This frame carries the flat polyester mesh, 0.3 mm thick, that separates dirty from clean water in a pool robot. It rests on a tray rim 2.7 mm wide whose line runs at 161 mm radius and dips round four wheel wells, each 32 mm in radius and centred 138 mm out, with 18 mm corner radii. In the middle it rests on a tube of 58.5 to 60.8 mm radius at the same height. Just 3 mm above these faces a 1.4 mm skirt presses it down along the same line, except at four latches on the diagonals, where the skirt jogs in to 146 mm over a width of 46 mm. A foam ring of 57.5 to 62.5 mm radius presses on the middle, round a pod of 57.3 mm radius. A clogged mesh can be pushed up with 4 kPa. The owner rinses it by hand; 30,000 a year.

Mesh and frame have to come out as one rinsable piece with no path for sand between them, so the frame is moulded round the cut mesh. Polypropylene is cheap, tough and indifferent to pool chemicals.

The 3 mm section fills the gap between tray and skirt, with the mesh at mid-thickness. The border reaches 2 mm outside the sealing line and 7 mm inside it. On the diagonals it widens into 17 x 58 mm pads, so the skirt still lands on solid plastic where it jogs round the latches.

Four 8 mm spokes run from these pads to a hub ring of 57.7 to 70 mm radius, which the tube supports and the foam seals. A 2.5 mm deep lip inside the tray's rim locates the frame.

Polypropylene shrinks by about 1.6% and the mesh does not. The mesh laps 6 mm into the border and 3 mm into the hub; in the larger mould both come to about 4 mm.

The part in CadQuery (millimetres):

```python
"""Filter frame."""

import math
import cadquery as cq

RIM_Z = 66  # joint between tray and dome
QUARTERS = (0, 90, 180, 270)  # wheel wells
CURB_Z = 63
TUB_R = 161
WELL_AT, WELL_R, WELL_CORNER_R, WELL_CORNER_ANGLE = 138, 32, 18, 20.7
JOG_AT, JOG_HALF = 146, 23
FRAME_W, SPOKE_W, FRAME_HUB_R, MESH_T = 7, 8, 70, 0.3
MESH_LAP, MESH_HUB_LAP = 6, 3  # in the mould, which is larger by the shrinkage, both come to about 4
POD_R = 57.3


def polar(radius, angle):
    return radius * math.cos(math.radians(angle)), radius * math.sin(math.radians(angle))


def belt(circles, z, grow=0):
    """A closed outline at z that runs anticlockwise round circles (x, y, radius); a negative radius is a hollow bend."""
    normals = []
    for (x, y, r), (u, v, s) in zip(circles, circles[1:] + circles[:1]):
        share = max(-1, min(1, (r - s) / math.hypot(u - x, v - y)))
        if abs(share) > 1 - 1e-9:
            share = round(share)
        normals.append(math.degrees(math.atan2(v - y, u - x) - math.acos(share)))

    def point(k, angle):
        x, y, r = circles[k % len(circles)]
        dx, dy = polar(r + grow, angle)
        return x + dx, y + dy

    outline = cq.Workplane("XY", origin=(0, 0, z)).moveTo(*point(0, normals[-1]))
    for k, (x, y, r) in enumerate(circles):
        start = normals[k - 1]
        sweep = (normals[k] - start) % 360 - 360 * (r < 0)
        end, following = point(k, start + sweep), point(k + 1, normals[k])
        outline = outline.threePointArc(point(k, start + sweep / 2), end)
        if math.dist(end, following) > 1e-4:
            outline = outline.lineTo(*following)
    return outline.close()


def tub_line():
    """The line on which tray, filter and dome seal: round the four wheel wells."""
    circles = []
    for a in QUARTERS:
        circles += [
            (*polar(TUB_R - WELL_CORNER_R, a - WELL_CORNER_ANGLE), WELL_CORNER_R),
            (*polar(WELL_AT, a), -WELL_R),
            (*polar(TUB_R - WELL_CORNER_R, a + WELL_CORNER_ANGLE), WELL_CORNER_R),
            (0, 0, TUB_R),
        ]
    return circles


MESH_Z = (CURB_Z + RIM_Z - MESH_T) / 2  # mesh and frame are built about the underside of the mesh


def make_filter_mesh():
    hub = cq.Workplane("XY").circle(FRAME_HUB_R - MESH_HUB_LAP).extrude(MESH_T)
    return belt(tub_line(), 0, MESH_LAP - FRAME_W).extrude(MESH_T).cut(hub)


def frame_body():
    under = CURB_Z - MESH_Z
    height = RIM_Z - CURB_Z
    base = cq.Workplane("XY", origin=(0, 0, under))
    pads = (
        base.polarArray((JOG_AT + TUB_R - 10) / 2, 45, 360, 4)
        .rect(TUB_R - JOG_AT + 2, 2 * JOG_HALF + 12)
        .extrude(height)
        .edges("|Z")
        .fillet(5)
    )
    spokes = (
        base.polarArray((FRAME_HUB_R + JOG_AT - 5) / 2, 45, 360, 4)
        .rect(JOG_AT - FRAME_HUB_R + 5, SPOKE_W)
        .extrude(height)
    )
    frame = (
        belt(tub_line(), under, 2)
        .extrude(height)
        .cut(belt(tub_line(), under, -FRAME_W).extrude(height))
        .union(pads)
        .union(spokes)
        .union(base.circle(FRAME_HUB_R).extrude(height))
        .cut(base.circle(POD_R + 0.4).extrude(height))
    )
    # lip that locates it in the tub
    lip = (
        belt(tub_line(), under - 2.5, -1.9)
        .extrude(2.5)
        .cut(belt(tub_line(), under - 2.5, -3.7).extrude(2.5))
    )
    return frame.union(lip)


result = frame_body().cut(make_filter_mesh())
```
